- Needed: 60,000 a year, one under each brush cutter engine.
- Job: hold the fuel tank under the engine, and let the engine end rest on the ground.
- Datum: crankshaft centre; x forward, z up.
- Front fixing: two M5 screws at x 44, 55 mm either side, z -36.5, shared with the fan cover. The cover's radius is 57.5 mm, but its four rounded corners, at 45 degrees, reach 59.2 mm.
- Rear fixing: two M5 screws at x -77, 50 mm either side, z -40. The starter there has a radius of 44.5 mm.
- Tank: x -77 to 35. Its underside is at z -110 over the middle 112 mm and at z -112 outside that.
- Two rubber bumpers grip the front wall's side edges, 56 mm from the middle at z -98. Each has a 5.8 mm barb 7 mm in from the edge.
- Load: 85 N, the machine's full weight with fuel, plus knocks. Wet ground and spilt petrol.

Two fixing planes and a floor make a U, so one strip does the job: 2 mm DC01, blanked and pierced in one hit, folded twice and painted. The inside bend radius is 2 mm.

The floor is 112 mm wide and fits the shallow channel under the tank, which keeps the tank from sliding sideways. A window of 84 x 80 mm saves about 100 g and leaves at least 16 mm of floor all round.

Both walls widen toward the top to reach their screws. An arc of 59.7 mm radius clears the fan cover's round part by 2.2 mm, but its two lower corners by only 0.5 mm, and still leaves 3.3 mm of steel beside each front screw hole. At the rear the arc is 56 mm.

The screw holes are 6 mm for M5, which takes up folding error between the two walls. Two more 6 mm holes catch the bumpers' barbs.

The part in CadQuery (millimetres):

```python
"""Stand."""

import cadquery as cq

FAN_R = 57.5
FAN_LUG = 44
FAN_SCREWS = [(-55, -36.5), (55, -36.5), (55, 36.5), (-55, 36.5)]
STAND_REAR, STAND_SCREWS, STAND_FLOOR, STAND_HALF, STAND_T = 77, [(-50, -40), (50, -40)], -110, 56, 2

STAND_WINDOW = (84, 80, 10)
BUMPER_Z = STAND_FLOOR + 12
BUMPER_BARB = 7
BUMPER_HOLES = [(side * (STAND_HALF - BUMPER_BARB), BUMPER_Z) for side in (-1, 1)]
STAND_MID = (FAN_LUG - STAND_REAR) / 2


def stand_block(t):
    """The space between the stand's walls, grown by t, with its lower edges rounded."""
    return (
        cq.Workplane("XY", origin=(STAND_MID, 0, STAND_FLOOR - t))
        .box(FAN_LUG + STAND_REAR + 2 * t, 140, t - STAND_FLOOR, centered=(True, True, False))
        .edges("|Y and <Z")
        .fillet(STAND_T + t)
    )


def stand_wall(places, barbs, half, clear, length):
    """The outline of the stand's front or rear wall, seen along the crankshaft, extruded by length."""
    top = places[0][1] + 8
    holes = cq.Workplane("YZ").circle(clear).pushPoints(places + barbs).circle(3).extrude(length)
    return (
        cq.Workplane("YZ")
        .polyline([
            (-STAND_HALF, STAND_FLOOR - STAND_T),
            (STAND_HALF, STAND_FLOOR - STAND_T),
            (STAND_HALF, -70),
            (half, top),
            (-half, top),
            (-STAND_HALF, -70),
        ])
        .close()
        .extrude(length)
        .edges("|X and >Z")
        .fillet(4)
        .cut(holes)
    )


front = stand_wall(FAN_SCREWS[:2], BUMPER_HOLES, 65, FAN_R + 2.2, 100)
rear = stand_wall(STAND_SCREWS, [], 60, 56, -100)

window_length, window_width, window_radius = STAND_WINDOW
window = (
    cq.Workplane("XY", origin=(STAND_MID, 0, STAND_FLOOR))
    .rect(window_length, window_width)
    .extrude(-STAND_T)
    .edges("|Z")
    .fillet(window_radius)
)

result = stand_block(STAND_T).cut(stand_block(0)).intersect(front.union(rear)).cut(window)
```
